We need the fixed floor of a tilt-out wafer cassette handler. It works at 1e-5 mbar and 15 to 60 °C, with no trapped gas; 150 a year. X runs across, Y toward the robot, Z up from its underside.

- Hub: 2 below, centred at Y 158. Three M6 screws at radius 82, the first toward Y; two 4 mm dowels on X, radius 80.5; levelling ±0.5°.
- Hinge: upright at X -163, Y 177. Two flanged bearings, 22 outside, centred at Z 5 and 122, take 560 N each sideways. The yoke's 24 mm knuckle turns between them.
- Yoke plate: Z 2 to 20, round the floor's rear. Its opening spans X -81 to 95 at Y 36 and widens forward. It swings 21° clockwise from above. Home, its tip stops at X 161, Y 157, Z 8, on a button 1 thick, pressed into the floor's wall by a 3 mm stem, 5 long, with a 1 mm vent through it.
- Stop dowel: 6 mm, at X 21, Y 52.9.
- Spring post: M4, seated at X 52, Y 221, Z 23; 50 N.

The floor has to hold a tall hinge and stay out of the swinging yoke's way. It is milled from solid 6061-T6, which is light and has no casting pores to hold gas.

Two lugs of 17.5 radius, at Z 0 to 14 and 112 to 127, carry the hinge. A wall joins them from Y 190.5 forward, 1.5 clear of the knuckle. One 22.01 bore runs through both, so the bearings share an axis. The flange recesses are 3 deep on top and 3.2 below: the yoke hangs on the upper bearing, with 0.2 end play.

The 12 thick floor narrows to a tongue ending at Y 40, 4 inside the yoke's opening. It holds the stop dowel, whose blind hole has a 2 mm side vent. On the right, a 6 thick wall ends at Y 158 and leaves 1 for the button.

The hub's dowels have 4.2 holes. Even through the whole floor, levelling by 0.5° leans a dowel by only 12 × tan 0.5° = 0.10, which this play allows. A 16 mm boss lifts the spring post to Z 23.

The model, in FreeCAD:

```python
"""Base. A floor with the hinge's clevis on the left, and a low wall that stops the yoke on the right."""

import math

import FreeCAD as App
import Part
from FreeCAD import Vector

JACK_D = 6.35
CLAMP_D = 9.525
PITCH = {3: 0.5, 4: 0.7, 5: 0.8, 6: 1.0, JACK_D: 0.907, CLAMP_D: 1.588}
CLEAR = {3: 3.4, 4: 4.5, 5: 5.5, 6: 6.6, CLAMP_D: 10.3}
BEARING = {608: (8, 12.5, 22, 7), 698: (8, 11.5, 19, 6), 689: (9, 11.5, 17, 5), 63000: (10, 14.8, 26, 12)}  # bore, inner ring, outside, width
MAIN_D = BEARING[608][2]
FLANGE_SINK_D = 26
TIGHT = 0.02  # comes off a dowel's hole
END_PLAY = 0.2  # between the hinge's two flanged bearings, so that no screw clamps through the balls
MAIN_SEAT_D = MAIN_D + 0.01  # G7: the F608s slide in by hand, and their flanges keep them
HOME_BUTTON = ((5.5, 1), (3, 5))
EDGE = 0.5
VENT_D = 2
CORNER_R = {6: 3.5, 8: 4.5, 12: 6.5, 16: 8.5, 20: 10.5}  # inside corners, by the diameter of their cutter
HUB_Y = 158
PULL_R = 82
PULL_ANGLE = 90
HUB_DOWEL_X, DOWEL_D = 80.5, 4
BASE_T, BASE_FRONT, BASE_ARC_R = 12, 261, 141
BASE_LEFT, BASE_RIGHT = -163.5, 164
BASE_WAIST, NOTCH_Y, NOTCH_R, BASE_BLEND_R = 99, 189, 15, 12
TONGUE_Y, TONGUE_LEFT, TONGUE_RIGHT = 40, -63.5, 80.5
TONGUE = [(-BASE_WAIST, 131, 3), (TONGUE_LEFT, 87, 8), (TONGUE_LEFT, TONGUE_Y, 3), (TONGUE_RIGHT, TONGUE_Y, 3), (TONGUE_RIGHT, 121, CORNER_R[12]), (90.5, 121), (BASE_WAIST, 130)]
HORN = [(BASE_RIGHT, 268.5), (158.5, 268.5), (147, BASE_FRONT, CORNER_R[20])]
PILLAR_X, PILLAR_Y, PILLAR_TOP = 143, 246, 112.5
BASE_WALL_T, LOW_WALL_TOP = 6, 60
HINGE_WALL_ROOT_Y, HINGE_WALL_KINK_Y, HINGE_WALL_ANGLE, RAMP_Y = 195.5, 235, 17, (202, 228)
CENTRE_HOLE_D = 20.5
HOME_X = BASE_RIGHT - BASE_WALL_T / 2
HOME_Z = 8
HINGE_X = -163
HINGE_Y = 177
LUG_R, LUG_GAP, LUG_TOP, LUG_SINK = 17.5, (14, 112), 127, 3
KNUCKLE_R = 12
CLEVIS_Y = HINGE_Y + KNUCKLE_R + 1.5
YOKE_Z = (2, 20)
YOKE_FRONT = 157
STRAP_R = 222
STRAP_T = 3
STOP_ANGLE = -34
STOP_DOWEL_D = 6
STOP_DOWEL_DEPTH = 7
BASE_POST, BASE_POST_BOSS_D = (52, 221), 16
SPRING_POST_THREAD = 10
Y, Z = Vector(0, 1, 0), Vector(0, 0, 1)
HINGE = Vector(HINGE_X, HINGE_Y, 0)
STOP_DOWEL = HINGE + App.Rotation(Z, STOP_ANGLE).multVec(Vector(STRAP_R, 0, 0))
STRAP_TOP = YOKE_Z[1] + STRAP_T
WALL_END_Y = YOKE_FRONT + HOME_BUTTON[0][1]


def path(*corners):
    """Edges from corner to corner; a third number rounds its corner."""
    points = [Vector(c[0], c[1], 0) for c in corners]
    edges = []
    start = points[0]
    for i in range(1, len(corners)):
        corner = end = points[i]
        radius = corners[i][2] if len(corners[i]) == 3 else 0
        if radius:
            back = (points[i - 1] - corner).normalize()
            onward = (points[i + 1] - corner).normalize()
            half = back.getAngle(onward) / 2
            end = corner + back * (radius / math.tan(half))
        if start.distanceToPoint(end) > 1e-6:
            edges.append(Part.LineSegment(start, end).toShape())
        start = end
        if radius:
            middle = corner + (back + onward).normalize() * (radius / math.sin(half) - radius)
            start = corner + onward * (radius / math.tan(half))
            edges.append(Part.Arc(end, middle, start).toShape())
    return edges


def outline(*corners):
    """A closed outline, from a sharp first corner; a third number rounds its corner."""
    return Part.Face(Part.Wire(path(*corners, corners[0])))


def bore(d, depth, mouth, way=Vector(0, 0, -1)):
    """A hole from its mouth, that way into the part."""
    return Part.makeCylinder(d / 2, depth, mouth, way)


def through(d, x, y):
    return Part.makeCylinder(d / 2, LUG_TOP + 2, Vector(x, y, -1))


def tap_blind(size, depth, mouth):
    return [bore(size, depth, mouth), bore(size - PITCH[size], depth + 3 * PITCH[size], mouth)]


def button_hole(button):
    """Diameter and depth of the blind hole for a button's stem."""
    d, length = button[1]
    return d, length + VENT_D


lug_in, wall_in = HINGE_X + LUG_R, BASE_RIGHT - BASE_WALL_T
cove = CORNER_R[20]

# the hinge wall's outer face meets the lug a hair past the tangent point
tangent = HINGE + App.Rotation(Z, 180 - HINGE_WALL_ANGLE).multVec(Vector(LUG_R, 0, 0))
along = (Vector(BASE_LEFT, HINGE_WALL_KINK_Y, 0) - tangent).normalize()
lug_out = tangent + along * (2 * along.dot(HINGE - tangent))
left_side = [(BASE_LEFT, BASE_FRONT), (BASE_LEFT, HINGE_WALL_KINK_Y, cove), (lug_out.x, lug_out.y)]

# floor, with an arc round the hub that blends into the front
blend_y = BASE_FRONT + BASE_BLEND_R
blend_x = math.sqrt((BASE_ARC_R + BASE_BLEND_R) ** 2 - (blend_y - HUB_Y) ** 2)
blend = Vector(blend_x, blend_y, 0)
to_hub = (Vector(0, HUB_Y, 0) - blend).normalize()
right_blend = [blend - Y * BASE_BLEND_R, blend + (to_hub - Y).normalize() * BASE_BLEND_R, blend + to_hub * BASE_BLEND_R]
left_blend = [Vector(-p.x, p.y, 0) for p in reversed(right_blend)]
floor = Part.Face(Part.Wire(
    path((BASE_RIGHT, WALL_END_Y), *HORN, (blend_x, BASE_FRONT))
    + [
        Part.Arc(*right_blend).toShape(),
        Part.Arc(right_blend[2], Vector(0, HUB_Y + BASE_ARC_R, 0), left_blend[0]).toShape(),
        Part.Arc(*left_blend).toShape(),
    ]
    + path(
        (-blend_x, BASE_FRONT), *left_side, (lug_in, HINGE_Y), (lug_in, NOTCH_Y, BASE_BLEND_R), (-BASE_WAIST, NOTCH_Y, NOTCH_R),
        *TONGUE, (BASE_WAIST, NOTCH_Y, NOTCH_R), (wall_in, NOTCH_Y, NOTCH_R), (wall_in, WALL_END_Y), (BASE_RIGHT, WALL_END_Y))
))
base = floor.extrude(Z * BASE_T)

# hinge wall and clevis
thin = BASE_LEFT + BASE_WALL_T
hinge_wall = Part.Face(Part.Wire(
    path(
        (lug_in, HINGE_Y), (lug_in, HINGE_WALL_ROOT_Y), (thin, RAMP_Y[1], cove), (thin, PILLAR_Y, cove),
        (-PILLAR_X, PILLAR_Y), (-PILLAR_X, BASE_FRONT), *left_side)
    + [Part.Arc(lug_out, HINGE - Y * LUG_R, Vector(lug_in, HINGE_Y, 0)).toShape()]
)).extrude(Z * LUG_TOP)
ramp = outline((RAMP_Y[0], LUG_TOP), (RAMP_Y[1], PILLAR_TOP, cove), (BASE_FRONT, PILLAR_TOP), (BASE_FRONT, LUG_TOP)).extrude(Z * (-2 * HINGE_X))
ramp.Placement = App.Placement(Vector(2 * HINGE_X, 0, 0), App.Rotation(Vector(1, 1, 1), 120))  # x, y, z to y, z, x
hinge_wall = hinge_wall.cut(ramp)
hinge_wall = hinge_wall.cut(Part.makeBox(
    -2 * HINGE_X, CLEVIS_Y - YOKE_FRONT, LUG_GAP[1] - LUG_GAP[0], Vector(2 * HINGE_X, YOKE_FRONT, LUG_GAP[0])))
base = base.fuse(hinge_wall).removeSplitter()

# the yoke hangs on the upper bearing's flange
holes = [
    bore(FLANGE_SINK_D, LUG_SINK, HINGE + Z * LUG_TOP),
    bore(FLANGE_SINK_D, LUG_SINK + END_PLAY, HINGE, Z),
    through(MAIN_SEAT_D, HINGE_X, HINGE_Y),
]

# low wall and its pillar
low_wall = outline(
    (BASE_RIGHT, WALL_END_Y), *HORN, (PILLAR_X, BASE_FRONT), (PILLAR_X, PILLAR_Y), (wall_in, PILLAR_Y, cove), (wall_in, WALL_END_Y)
).extrude(Z * PILLAR_TOP)
low_wall = low_wall.cut(Part.makeBox(
    BASE_RIGHT, PILLAR_Y - YOKE_FRONT, PILLAR_TOP - LOW_WALL_TOP, Vector(0, YOKE_FRONT, LOW_WALL_TOP)))
base = base.fuse(low_wall).removeSplitter()
holes.append(bore(*button_hole(HOME_BUTTON), Vector(HOME_X, WALL_END_Y, HOME_Z), Y))

# hub fixing
holes.append(through(CENTRE_HOLE_D, 0, HUB_Y))
for i in range(3):
    angle = math.radians(PULL_ANGLE + i * 120)
    holes.append(through(CLEAR[6], PULL_R * math.cos(angle), HUB_Y + PULL_R * math.sin(angle)))
for x in (HUB_DOWEL_X, -HUB_DOWEL_X):
    holes.append(through(DOWEL_D + 0.2, x, HUB_Y))

# spring boss and stop dowel, each hole with a vent
base = base.fuse(Part.makeCylinder(BASE_POST_BOSS_D / 2, STRAP_TOP, Vector(*BASE_POST, 0))).removeSplitter()
holes += tap_blind(4, SPRING_POST_THREAD + 2, Vector(*BASE_POST, STRAP_TOP))
holes.append(through(VENT_D, *BASE_POST))
holes.append(bore(STOP_DOWEL_D - TIGHT, STOP_DOWEL_DEPTH + VENT_D, STOP_DOWEL + Z * BASE_T))
holes.append(bore(VENT_D, STOP_DOWEL.y - TONGUE_Y, Vector(STOP_DOWEL.x, TONGUE_Y, BASE_T - STOP_DOWEL_DEPTH - EDGE), Y))

for hole in holes:
    base = base.cut(hole)

result = base.removeSplitter()
Part.show(result)
```
